A pool cleaner slides over a vinyl liner on this sole, which also carries a turning disc and lets dirty water in. Heights are from the floor, radii from the disc's axis.

- Needed: 20,000 a year, for chlorinated water.
- It hangs on eight legs, midway between the 45° directions. Each is up to 13.8 mm wide, lies between radii 44.9 and 47 mm, ends at 4 mm height, and has a barb out to 48.2 mm whose upper face is at 6.5 mm.
- The disc's hub, with a 94.6 mm hole, rides on top with its underside at 14.8 mm.
- A round intake plug, 83.6 mm across, fills the centre down to 12 mm height. Its rim, 89 mm across, must be held up at 14.6 mm.
- At least 50 L/min must reach the centre from all round at about 0.5 m/s, with 8 mm debris.
- Suction presses the disc down with about 30 N, at times 90 N.
- The owner removes it by hand. It must not scratch.

Sliding on vinyl and snapping over barbs both call for an elastic, hard-wearing plastic, so I mould the pad in TPU. It must be a polyether grade, since a polyester one breaks down in pool water.

It is an octagon 120 mm across and 14.6 mm high, which leaves 0.2 mm under the disc's hub. A tunnel runs in through each flat, 12 mm high and 18 mm wide at its roof. Eight of them give about 1,800 mm², so 50 L/min moves at nearly 0.5 m/s and an 8 mm lump passes.

That leaves eight feet, one for each leg. They are hollow with 2.4 mm walls, since solid feet would sink and cool slowly. The sole under them is 4 mm thick for wear, with bevelled edges and a 3 mm drain in each foot.

In each foot a hook 12° wide catches 1.1 mm over the barb, with 0.2 mm of play. A window through the sole lets mould steel form the catch, so no slide is needed.

CAD program (CadQuery, mm):

```python
"""Foot pad. The eight-sided sole that slides on the liner: eight hollow feet with a tunnel between each two. Its top carries the disc."""

import math
import cadquery as cq

WALL = 2.3  # of the rigid mouldings
DRAFT = 0.7
GLUE = 0.1  # here the gap outside leg and barb; nothing is cemented
PLAY = 0.2  # running clearance a side
DISC_HUB_Z = 14.8
PAD_SIDES, PAD_ACROSS, PAD_SOLE, PAD_WALL, PAD_MOUTH_R = 8, 120, 4, 2.4, 42
PAD_TOP = DISC_HUB_Z - PLAY
PAD_SLOT_W, PAD_SLOT_H, PAD_SLOT_LEAN, PAD_HOOK_ANGLE, PAD_CORNER, PAD_BEVEL, PAD_DRAIN_R = 18, 12, 4, 12, 8, 2, 56
NECK_R = 47
NECK_BARB_R = 48.2
NECK_BARB_T = 2.5
PAD_GROOVE_R, PAD_CATCH_Z = NECK_BARB_R + GLUE, PAD_SOLE + NECK_BARB_T + PLAY
THROAT_R = NECK_R - WALL - PLAY
VENT_D = 3


def rise(run, angle=DRAFT):
    return run * math.tan(math.radians(angle))


def turned(points, angle=360):
    """A closed profile of radii and heights, revolved about the pad's axis."""
    return cq.Workplane("XZ").polyline(points).close().revolve(angle, (0, 0, 0), (0, 1, 0))


def all_round(body):
    """One copy of the body for each side of the pad."""
    shape = body.val()
    return cq.Workplane("XY").polarArray(0, 0, 360, PAD_SIDES).eachpoint(lambda loc: shape.moved(loc))


def pad_window():
    """Under each hook the sole is open, for the steel that forms its catch."""
    window = turned([(NECK_R - 1, 0), (PAD_GROOVE_R + 0.2, 0), (PAD_GROOVE_R, PAD_CATCH_Z), (NECK_R - 0.7, PAD_CATCH_Z)], PAD_HOOK_ANGLE + 1)
    return window.rotate((0, 0, 0), (0, 0, 1), 180 / PAD_SIDES - PAD_HOOK_ANGLE / 2 - 0.5)


def pad_slots(more=0.0, top=PAD_SLOT_H):
    """The eight tunnels through which water and dirt reach the mouth, or what lies so much wider round them."""
    low, high = (PAD_SLOT_W / 2 + more + rise(PAD_SLOT_H - z, PAD_SLOT_LEAN) for z in (-1, top))
    slot = (
        cq.Workplane("YZ", origin=(PAD_MOUTH_R - 5, 0, 0))
        .polyline([(-low, -1), (low, -1), (high, top), (-high, top)])
        .close()
        .extrude(PAD_ACROSS / 2)
    )
    if top < PAD_TOP:
        slot = slot.edges("|X and >Z").fillet(PAD_BEVEL)
    return all_round(slot)


def octagon(rows):
    """The pad's body; rows are height and inset."""
    sections = [
        cq.Sketch()
        .regularPolygon((PAD_ACROSS / 2 - less) / math.cos(math.pi / PAD_SIDES), PAD_SIDES, 180 / PAD_SIDES)
        .vertices()
        .fillet(PAD_CORNER)
        .reset()
        .moved(cq.Location(cq.Vector(0, 0, z)))
        for z, less in rows
    ]
    return cq.Workplane("XY").placeSketch(*sections).loft(ruled=True)


lip_r, ring_r, lean = NECK_R + GLUE, PAD_GROOVE_R + PAD_WALL, rise(PAD_TOP - PAD_SOLE, 1)
hook = turned(
    [(lip_r, PAD_CATCH_Z), (ring_r - 1, PAD_CATCH_Z), (ring_r - 1, PAD_TOP), (PAD_GROOVE_R + 2 * lean, PAD_TOP), (lip_r + 0.05, PAD_CATCH_Z + 1.5)],
    PAD_HOOK_ANGLE,
).rotate((0, 0, 0), (0, 0, 1), 180 / PAD_SIDES - PAD_HOOK_ANGLE / 2)

# Each foot has a pocket for a leg of the neck, and one behind the wall that carries its hook
pockets = (
    octagon([(PAD_SOLE, PAD_WALL + lean), (PAD_TOP, PAD_WALL)])
    .cut(turned([(0, PAD_SOLE), (THROAT_R, PAD_SOLE), (THROAT_R - lean, PAD_TOP), (0, PAD_TOP)]))
    .cut(turned([(PAD_GROOVE_R, PAD_SOLE), (ring_r + lean, PAD_SOLE), (ring_r, PAD_TOP), (PAD_GROOVE_R + lean, PAD_TOP)]))
    .cut(pad_slots(PAD_WALL, PAD_TOP))
)

drain = cq.Solid.makeCone(VENT_D / 2 + 0.1, VENT_D / 2, PAD_SOLE)
drains = (
    cq.Workplane("XY")
    .polarArray(PAD_DRAIN_R, 180 / PAD_SIDES, 360, PAD_SIDES)
    .eachpoint(lambda loc: drain.moved(loc))
)

result = (
    octagon([(0, PAD_BEVEL), (PAD_BEVEL, 0.25), (PAD_TOP, 0)])
    .cut(cq.Workplane(obj=cq.Solid.makeCone(PAD_MOUTH_R + 0.3, PAD_MOUTH_R, PAD_TOP)))
    .cut(pad_slots())
    .cut(pockets)
    .union(all_round(hook))
    .cut(all_round(pad_window()))
    .cut(drains)
)
```
